A safety switch watches how far a robot's forearm tilts, because its levelling rods jam if it tilts too far. We need the target that the switch looks at.

The target rides on the wrist, which always stays level. Datum: the wrist pivot, angles from straight ahead, upward positive. The switch rides on the forearm. Its two inductive heads, 22 across, move on a radius of 69. With the forearm level they stand at 169° and 191°, and they turn with it.

- Both heads must see the target from 88° to 8° below level.
- Both must have lost it at 110° below and at 14° above.

It lies on a flat cover, 92 across, with six M5 screws on a 76 circle, every 60° from 30° on. The target takes those at 90° and 150°. The heads end 6 mm short of that face; their range is 10. Dusty hall, 120 a year.

The switch reports "safe" only while it sees the target, so a lost or broken one stops the robot. The shape is therefore a sector that fills the permitted angles.

At 110° below level the head from 191° has turned to 81°, and at 14° above the one from 169° has turned to 183°. These are the two edges. The other head then leaves 22° earlier, at 88° and 8° below level, as asked. This counts a head as off once its centre passes the edge, with half of it still over steel. Each millimetre by which the bought switch lets go later or sooner shifts a trip by 0.8°, so the trips are still to be measured on the first robot, and the edges moved by what they are off.

The heads sweep radii from 58 to 80, so the sector runs out to 82. Inward it reaches 28, to lie on the cover and take two 5.5 holes for the cover's own screws.

These holes also take the sector turned over. It then spans 57° to 159°: upward the robot stops at 10° below level already, but downward only at 134°, which is 24° too late. They also take it one screw further round, at 141° to 243°: upward the robot then stops only at 74° above level, 60° too late. So a letter F, 8 high, is cut through it at 90° between radii 48 and 56, where no head passes. Seen from outside, the F stands upright and reads right only with the sector the right way round and on the right screws. The program shows the sector from the cover's side, so there the F is drawn mirrored. After each fitting, both trips are tried at creep speed.

Inductive heads sense mild steel at their full range, where aluminium would shorten it. So it is S235 sheet, 3.04 thick and flat, which keeps the gap at 6. Outline, holes and letter are laser-cut together, because the edges must sit true to the holes. Tumbling removes the burrs.

The part in CadQuery (millimetres):

```python
"""Switch vane."""

import math
import cadquery as cq


def polar(radius, angle, about=(0, 0)):
    return about[0] + radius * math.cos(math.radians(angle)), about[1] + radius * math.sin(math.radians(angle))


def circle_of(d, count, first=0, about=(0, 0)):
    return [polar(d / 2, first + 360 * k / count, about) for k in range(count)]


FOREARM_TRIPS, SLOW_ZONE = (-110, 14), 22
CLEAR = {3: 3.4, 4: 4.5, 5: 5.5, 6: 6.6, 8: 9, 10: 11, 12: 13.5, 16: 17.5}
VANE_RADII = (28, 82)
VANE_THICK = 3.04
WRIST_CAP_SCREWS = circle_of(76, 6, 30)
VANE_SCREWS = WRIST_CAP_SCREWS[1:3]
# An F that reads right from outside; mirrored here, where the cover's side is seen
VANE_MARK = [(1, 48), (2.5, 48), (2.5, 56), (-2.5, 56), (-2.5, 54.5), (1, 54.5), (1, 52.5), (-1.5, 52.5), (-1.5, 51), (1, 51)]


def sector(first, last, inner, outer, thick):
    """A ring's sector between two angles."""
    quarter = (last - first) / 4
    middle = (first + quarter, last - quarter)
    stretch = 1 / math.cos(math.radians(quarter))
    corners = [
        polar(inner, first),
        polar(outer, first),
        *[polar(outer * stretch, a) for a in middle],
        polar(outer, last),
        polar(inner, last),
        *[polar(inner * stretch, a) for a in middle[::-1]],
    ]

    def upright_at(*radii):
        """Picks the edges that stand at these distances from the Z axis."""
        return lambda e: any(abs(math.hypot(e.Center().x, e.Center().y) - r) < 0.01 for r in radii)

    return (
        cq.Workplane("XY")
        .polyline(corners).close()
        .extrude(thick)
        .edges("|Z").filter(upright_at(inner, outer)).fillet(2)
        .edges("|Z").filter(upright_at(outer * stretch)).fillet(outer - 5)
        .edges("|Z").filter(upright_at(inner * stretch)).fillet(inner - 5)
    )


vane = sector(180 + FOREARM_TRIPS[0] + SLOW_ZONE / 2, 180 + FOREARM_TRIPS[1] - SLOW_ZONE / 2, *VANE_RADII, VANE_THICK)

result = (
    vane
    .faces(">Z").workplane(origin=(0, 0, 0))
    .pushPoints(VANE_SCREWS)
    .hole(CLEAR[5])
    .cut(cq.Workplane("XY").polyline(VANE_MARK).close().extrude(VANE_THICK))
)
```
